- Fixed axle for a reel of lights, held at one end only.
- Datum: the reel's outer face at 0, measured along the axle toward the supporting arm.
- Two 608 bearings (bore 8) at 5 to 12 and 81 to 88. They must slide up to 5 toward the arm when the brake is tightened.
- Outer end: an M8 locknut, 9.2 high, pushes the reel inward through a collar. Its inner face starts at -2 and moves to 3.
- Arm: clamped faces at 115 and 124, bore 8.2. A plain nut (6.8) and washer (1.6) go on the inside, a washer and locknut on the outside.
- Brake plate: slides on the axle between reel and arm. Its hub ends at 102 and moves up to 5 toward the arm with the reel.
- Load: 10 N at 46 from the datum.
- Used outdoors, must not rust. Quantity: 10 a year.

The bearings fix the diameter at 8 mm, and the overhang shows that it is enough. 10 N at 69 mm from the arm's inner seat is 0.69 N m, which gives 26 MPa at the M8 thread's root.

I use 303 stainless because it resists rust and threads easily. Bright bar is faced to 150 mm, chamfered 1 mm at the ends and threaded M8 at both.

The outer thread is 17 mm long and runs to 4 mm inside the reel's face, which is enough thread for the nut's full 5 mm of travel. Inside the arm I use a thin M8 nut, 4 mm high, in place of the brief's plain one. The brake plate's hub would meet a plain nut after 4.6 mm, 0.4 mm too soon; the thin one starts at 109.4, which leaves 2.4 mm to spare after the full 5 mm. The inner thread is 34 mm long and takes both nuts, the washers and the arm.

Between the threads the bar is ground to 7.96 mm. Bright bar at full size could grip a bearing's bore, and then the nut would load the bearings instead of the brake.

The part in FreeCAD (millimetres):

```python
"""Reel axle. z runs toward the arm from the axle's outer end, which lies at -13 from the reel's outer face."""

import FreeCAD as App
import Part
from FreeCAD import Vector

AXLE_D = 8
AXLE_L = 150
AXLE_THREADS = (17, 34)  # outer and inner; the nut inside the arm is a thin one, to clear the brake plate's hub
AXLE_END_BREAK = 1
JOURNAL_D = 7.96  # the bearings slide on it as the drag is set

journal = Part.makeCylinder(JOURNAL_D / 2, AXLE_L - sum(AXLE_THREADS), Vector(0, 0, AXLE_THREADS[0]))
outer = Part.makeCylinder(AXLE_D / 2, AXLE_THREADS[0])
inner = Part.makeCylinder(AXLE_D / 2, AXLE_THREADS[1], Vector(0, 0, AXLE_L - AXLE_THREADS[1]))
axle = journal.multiFuse([outer, inner]).removeSplitter()

ends = [e for e in axle.Edges if e.CenterOfMass.z < 0.01 or e.CenterOfMass.z > AXLE_L - 0.01]
axle = axle.makeChamfer(AXLE_END_BREAK, ends)

result = axle
Part.show(result)
```
